- Link between shoulder and elbow of a six-axis arm; it holds both joints' drives.
- Datum: the shoulder axis, and the plane of the arm's vertical first axis square to it.
- Shoulder joint: reducer flange 147 mm across, seated 118 mm from the plane, twelve M5 on 132 mm. Its body and motor, up to 115 mm across, and leads need 137 mm behind the seat.
- Elbow joint: parallel axis 595 mm away, flange 115 mm across, seated 114 mm from the plane, twelve M4 on 102 mm. Its body and motor, up to 90 mm across, and leads need 128 mm.
- Domed caps close the rear: 136 mm across, 223 mm from the plane, and 116 mm across, 217 mm from it. They are 36 and 29 mm high, and held by three M4 on 122 mm and three M3 on 103.5 mm.
- One locating pin stands in each reducer's flange, on the screws' circle, midway between two screws on the side toward the other joint: 6 mm at the shoulder, 4 mm at the elbow.
- Each neighbouring link carries a sealing band, whose lip runs on the end of the barrel: on a seat 152.5 mm across at the shoulder and 119.2 mm at the elbow, both 5 mm long. The barrels end 101 and 100 mm from the plane.
- Leads pass inside from joint to joint.
- Peak torque 400 N m at the shoulder, 229 N m at the elbow. IP54.
- 200 a year.

Two crosswise barrels joined by a tube, all hollow and open to each other: that is a cored casting. Sand casting in A356 suits 200 a year, and only seats and cap rims are milled.

The barrels are 156 and 122 mm outside. Between them runs a round tube, 118 mm outside with a 5 mm wall. At 400 N m its section of 48,100 mm³ sees 8 MPa, so stiffness matters more. With 10 kg held 770 mm beyond the elbow, the tube sags about 0.1 mm at the elbow.

The barrels' walls run on inside the tube, so each reducer's seat stands in a closed ring. A 66 mm window in each wall lets the leads through. Both drives enter from the same side, and both caps face the other way, so a fitter finds all plugs on one side.

The part in build123d (millimetres):

```python
"""Upper arm."""

import functools
from dataclasses import dataclass
from build123d import *

DOWN = (Align.CENTER, Align.CENTER, Align.MAX)
CUT = Mode.SUBTRACT
CLEARANCE = {2: 2.4, 2.5: 2.9, 3: 3.4, 4: 4.5, 5: 5.5, 6: 6.6, 8: 9, 10: 11, 12: 13.5, 16: 17.5}
SUNK_HEAD = 2.24  # ISO 10642 head, in thread diameters
SUNK = 0.4  # a countersunk head lies so far under a barrel's face
LEAD_IN = 0.5
SLIP = 0.04
BEARING_FIT = 0.01


@dataclass(frozen=True)
class JointSize:
    """One size of joint cartridge. Its origin is the reducer's seat, and +z is the output"""

    name: str
    skin: float  # barrel, outside
    wall: float
    band: float  # sealing band's thickness
    frame: int  # strain wave size
    gearing: tuple  # ratio, largest average torque, peak torque, tilting moment
    flange: tuple  # reducer's flange: diameter, thickness, bolt circle, screws, thread, screw length
    body: float
    depth: float
    out_z: float
    skirt: float  # the next link's collar reaches so far back over the reducer
    output: tuple  # diameter, bolt circle, screws, thread, screw length
    dowel: tuple  # in the reducer's flange and in its output: diameter, length
    stub: tuple  # input shaft: diameter, bore
    pilot: tuple  # for the motor flange: diameter, bolt circle, thread
    spigot: tuple  # output flange: diameter, height, web, radial screws, and thread and length of these and of the pins
    motor: tuple  # stator diameter, stack, end turns, air gap diameter, rotor bore, N m, amperes, rpm
    can: tuple  # motor housing: diameter, tie screws' thread, length and circle
    brake: tuple  # diameter, length, N m
    board: tuple  # name, diameter, standoff circle, thread, standoff length
    lead: tuple  # the motor lead's slot: radius, width
    grams: tuple  # reducer housing, output, input, stack with its slots' copper, end turns, rotor, brake

    rated = property(lambda s: min(s.gearing[1], int(s.motor[5] * s.gearing[0] * EFFICIENCY)))
    port_z = property(lambda s: s.out_z - s.skirt)  # end of the next link
    lip_z = property(lambda s: s.port_z - 1)  # end of the housing
    top_z = property(lambda s: s.out_z + s.spigot[1])  # the next link's shoulder
    screw_z = property(lambda s: s.out_z + s.spigot[1] / 2 - 1)  # over two threads' diameters from the collar's end
    pin_hole = property(lambda s: s.spigot[4] - BEARING_FIT)
    band_seat = property(lambda s: s.skin - 2 * s.band)
    ring = property(lambda s: 2 * s.flange[4])  # thickness of the seat
    rim_z = property(lambda s: -s.depth - CAN_RIM)  # where the motor housing seats on the motor flange
    register = property(lambda s: s.motor[0] - 1.4)  # bore of the motor housing, ahead of the stator
    stack_z = property(lambda s: -s.depth - CAN_FLOOR - 1.5 - s.motor[2])
    can_z = property(lambda s: s.stack_z - s.motor[1] - s.motor[2] - 2.5)
    shield_z = property(lambda s: s.can_z - SHIELD_T)
    reader_z = property(lambda s: s.shield_z - BRAKE_FLANGE - s.board[4])
    board_z = property(lambda s: s.reader_z - READER_H)
    board_back = property(lambda s: s.board_z - BOARD_T)
    throat = property(lambda s: max(s.body, s.can[0], s.board[1]) + 1)  # bore of the seat, which the cartridge passes
    hub = property(lambda s: s.pilot[0] - 4)
    hub_z = property(lambda s: -s.depth - 2.5)
    set_screw = property(lambda s: (4, 10) if s.frame > 25 else (3, 5))
    set_z = property(lambda s: s.hub_z - 3.5)


EFFICIENCY = 0.6
CAN_FLOOR = 4
SHIELD_T = 7
BRAKE_FLANGE = 3
READER_H = 10.5
BOARD_T = 1.6
CAN_RIM = 7
DOWEL_PLAY, ODD_SCREW = 0.02, 6  # one radial screw of each joint is out of step by so many degrees: the link goes on one way only
LINK_PINS = 3
LARGE = JointSize("Large", 156, 5, 1.6, 32, (160, 281, 400, 580), (147, 11, 132, 12, 5, 20), 115, 32.5, 25, 7, (97, 72, 12, 5, 16), (6, 16), (44, 36), (70, 83, 4),
                  (142, 14, 8, 12, 6, 16), (100, 19, 6, 75, 62, 3, 15.5, 2700), (114, 3, 40, 106), (70, 18, 3.5), ("Large", 88, 78, 3, 20), (41, 6),
                  (3160, 900, 250, 368, 240, 221, 420))
MEDIUM = JointSize("Medium", 122, 4.5, 1.25, 25, (160, 140, 229, 258), (115, 9, 102, 12, 4, 16), 90, 27.5, 21, 6, (76, 57, 12, 4, 12), (4, 12), (35, 29), (49, 58, 3),
                   (110, 12, 6, 9, 5, 12), (70, 21, 5, 51, 40, 1.5, 9.8, 2700), (88, 3, 40, 79), (56, 14, 2), ("Large", 88, 78, 3, 16), (31.5, 6),
                   (1500, 420, 130, 220, 90, 129, 240))
BAND_PLAY = 0.3


@dataclass(frozen=True)
class CapSize:
    """A barrel's rear cap, and the rim that it is screwed to."""

    name: str
    d: float
    height: float
    edge: float
    opening: float
    thread: float

    circle = property(lambda s: s.opening + 2.5 * s.thread)
    sleeve = property(lambda s: s.thread + 1.5)


ROOT_CAP = CapSize("Upper arm", 136, 36, 26, 112, 4)
ELBOW_CAP = CapSize("Elbow", 116, 29, 15, 96, 3)
CAP_RIM = 8
CAP_SCREW_ANGLE = 60
STOCK, DRAFT, CORE_PRINT, BAND_LAND = 2, 0.08, 24, 12  # on cast ends: machining stock, slope, length of the core's seat, room round a band
J2_SEAT, J3_SEAT, UPPER_ARM, ROOT_BACK, ELBOW_BACK = 118, 114, 595, 223, 217
UPPER_ARM_ROWS = (((0, 161, 56, 66), (50, 161, 56, 69), (100, 165, 58, 70), (132, 161, 61, 66)), ((132, 161, 61, 66), (142, 158, 59, 61)),
                  ((142, 158, 59, 61), (180, 156, 59, 59), (220, 156, 59, 59), (300, 156, 59, 59), (380, 156, 59, 59), (450, 157, 59, 59), (500, 160, 56, 58), (550, 161, 54, 56),
                   (UPPER_ARM, 161, 54, 55)))


def turned(*corners):
    """A solid about z through corners (diameter, z), or (diameter, z, chamfer); a negative third size is a radius."""
    face = Face(Wire.make_polygon([(c[0] / 2, c[1]) for c in corners]))
    for corner in corners:
        if len(corner) > 2:
            at = [face.vertices().sort_by_distance((corner[0] / 2, corner[1], 0))[0]]
            face = face.chamfer_2d(corner[2], corner[2], at) if corner[2] > 0 else face.fillet_2d(-corner[2], at)
    return Solid.revolve(Plane.XZ * face, 360, Axis.Z)


def circle_of(diameter, count, z=0, start=0, flip=False):
    """Places on a bolt circle, looking up or down."""
    return [Rot(0, 0, start + 360 * k / count) * Pos(diameter / 2, 0, z) * Rot(180 * flip, 0, 0) for k in range(count)]


def spokes(diameter, count, z, start=0):
    """Places round a barrel, looking outward."""
    return [at * Rot(0, 90, 0) for at in circle_of(diameter, count, z, start)]


def drill(places, diameter, depth):
    with Locations(*places):
        Cylinder(diameter / 2, depth, align=DOWN, mode=CUT)


def countersink(places, thread, depth, sunk=0):
    """On a barrel the cone runs on into the air."""
    with Locations(*places), Locations((0, 0, 2 * sunk)):
        CounterSinkHole(CLEARANCE[thread] / 2, SUNK_HEAD * thread / 2 + 2 * sunk, depth + 2 * sunk, 90)


def along_y(x, y, way=-1, toward=1):
    return Plane((x, y, 0), x_dir=(toward, 0, 0), z_dir=(0, way, 0)).location


J2_IN_UPPER_ARM = along_y(0, J2_SEAT)
J3_IN_UPPER_ARM = along_y(UPPER_ARM, J3_SEAT, toward=-1)
ROOT_RIM, ELBOW_RIM = along_y(0, ROOT_BACK, 1), along_y(UPPER_ARM, ELBOW_BACK, 1, -1)


def seat_bores(s):
    """Where a cartridge goes in, centred on its flange: (diameter, floor) inside, and the band's seat outside."""
    return [(s.flange[0] + SLIP, 0), (s.throat, -s.ring - 1)], (s.band_seat - BAND_PLAY, s.lip_z - 5)


def port_bores(s):
    """Where an output flange goes in: (diameter, floor) inside, and the band's seat outside."""
    return [(s.spigot[0], s.top_z)], (s.band_seat, s.top_z + 1)


def cast_end(diameter, z, way):
    """Corners that close a cast barrel with stock and draft."""
    return [(diameter, z + way * STOCK), (0, z + way * (STOCK + DRAFT * diameter / 2))]


def cast_seat(s):
    """Corners from the axis to the barrel's skin."""
    return cast_end(s.skin, s.lip_z, 1)[::-1]


def seat_core(s):
    """Corners of the core from its print, through the seat, into the barrel."""
    lip, bore, room = s.flange[0] - 2 * STOCK, s.throat - 2 * STOCK, s.skin - 2 * s.wall
    return [(0, s.lip_z + CORE_PRINT), (lip, s.lip_z + CORE_PRINT), (lip, STOCK, -2), (bore, STOCK), (bore, -s.ring), (room, -s.ring, -2), (room, -s.ring - 8)]


def rim_core(cap, room, z):
    """Corners of the core from the barrel, through the cap's rim at z, to its print."""
    bore = cap.opening - 2 * STOCK
    return [(room, z + CAP_RIM, -2), (bore, z + CAP_RIM), (bore, z - CORE_PRINT), (0, z - CORE_PRINT)]


def reducer_screws(s, z=0):
    return circle_of(s.flange[2], s.flange[3], z, 180 / s.flange[3])


def reducer_dowel(s, z=0):
    return Pos(s.flange[2] / 2, 0, z)


def link_screws(s):
    """Radial screws, sunk a little so that their rims lie under the band."""
    first, *others = spokes(s.band_seat - 2 * SUNK, s.spigot[3], s.screw_z, 180 / s.spigot[3])
    return [Rot(0, 0, ODD_SCREW) * first, *others]


def link_pins(s):
    """Reamed through collar and output flange as a pair, before the joint is built."""
    return spokes(s.band_seat, LINK_PINS, s.screw_z)


def cap_screws(cap, z=0):
    return circle_of(cap.circle, 3, z, CAP_SCREW_ANGLE)


def machine_seat(at, s):
    (lip, throat), (band, band_z) = seat_bores(s)
    far = band + 2 * BAND_LAND
    add(at * turned((0, throat[1]), throat, (throat[0], 0), lip, (lip[0], s.lip_z - LEAD_IN), (lip[0] + 2 * LEAD_IN, s.lip_z), (band, s.lip_z), (band, band_z),
                    (far, band_z), (far, s.lip_z + 6), (0, s.lip_z + 6)), mode=CUT)
    drill([at * p for p in reducer_screws(s)], s.flange[4], s.ring + 0.5)
    drill([at * reducer_dowel(s)], s.dowel[0] + DOWEL_PLAY, s.ring + 0.5)


def machine_port(at, s):
    ((bore, floor),), (band, band_z) = port_bores(s)
    far = band + 2 * BAND_LAND
    add(at * turned((0, floor), (bore, floor), (bore, s.port_z + LEAD_IN), (bore + 2 * LEAD_IN, s.port_z), (band, s.port_z), (band, band_z),
                    (far, band_z), (far, s.port_z - 6), (0, s.port_z - 6)), mode=CUT)
    countersink([at * p for p in link_screws(s)], s.spigot[4], (band - bore) / 2 + 0.5, SUNK)
    drill([at * p for p in link_pins(s)], s.pin_hole, (band - bore) / 2 + 0.5)


def machine_rim(at, cap):
    add(at * turned((0, -CAP_RIM - 1), (cap.opening, -CAP_RIM - 1), (cap.opening, 0), (cap.d + 8, 0), (cap.d + 8, 6), (0, 6)), mode=CUT)
    drill([at * p for p in cap_screws(cap)], cap.thread, CAP_RIM + 0.5)


def blend(first, second, radius):
    """Two bodies that meet, with a fillet along their crossing."""
    with BuildPart() as joined:
        add(first)
        add(second)
        fillet(new_edges(first, second, combined=joined.part), radius)
    return joined.part.solid()


def upper_arm_tube(less=0):
    oval = lambda x, y, wide, deep: Wire([Edge.make_ellipse(deep - less + 0.01, wide - less, Plane((x, y, 0), x_dir=(0, 0, 1), z_dir=(1, 0, 0)))])
    root, *others = [Solid.make_loft([oval(*row) for row in rows]) for rows in UPPER_ARM_ROWS]
    return root.fuse(*others)


@functools.cache
def upper_arm_casting():
    """The outside and the core. Each barrel's wall runs on inside the tube, with a window for the cables."""
    outside, room = upper_arm_tube(), upper_arm_tube(LARGE.wall)
    for at, s, cap, back, window in ((J2_IN_UPPER_ARM, LARGE, ROOT_CAP, J2_SEAT - ROOT_BACK, 66), (J3_IN_UPPER_ARM, MEDIUM, ELBOW_CAP, J3_SEAT - ELBOW_BACK, 66)):
        barrel = at * turned(*cast_seat(s), (s.skin, back + 40, -150), *cast_end(cap.d, back, -1))
        hollow = at * turned(*seat_core(s), (s.skin - 2 * s.wall, back + 40), *rim_core(cap, cap.d - 6, back))
        way = at * Pos(0, 0, (back - s.ring + CAP_RIM) / 2) * Rot(0, 90, 0) * Solid.make_cylinder(window / 2, s.skin / 2 + 10)
        outside, room = blend(outside, barrel, 3), (room - barrel).fuse(hollow, way)
    return outside, room


def cast_link(casting, seats, ports, rims):
    with BuildPart() as link:
        add(casting[0])
        add(casting[1], mode=CUT)
        for at, size in seats:
            machine_seat(at, size)
        for at, size in ports:
            machine_port(at, size)
        for at, cap in rims:
            machine_rim(at, cap)
    return link.part


UPPER_ARM_ENDS = [(J2_IN_UPPER_ARM, LARGE), (J3_IN_UPPER_ARM, MEDIUM)], [], [(ROOT_RIM, ROOT_CAP), (ELBOW_RIM, ELBOW_CAP)]

result = cast_link(upper_arm_casting(), *UPPER_ARM_ENDS)
```
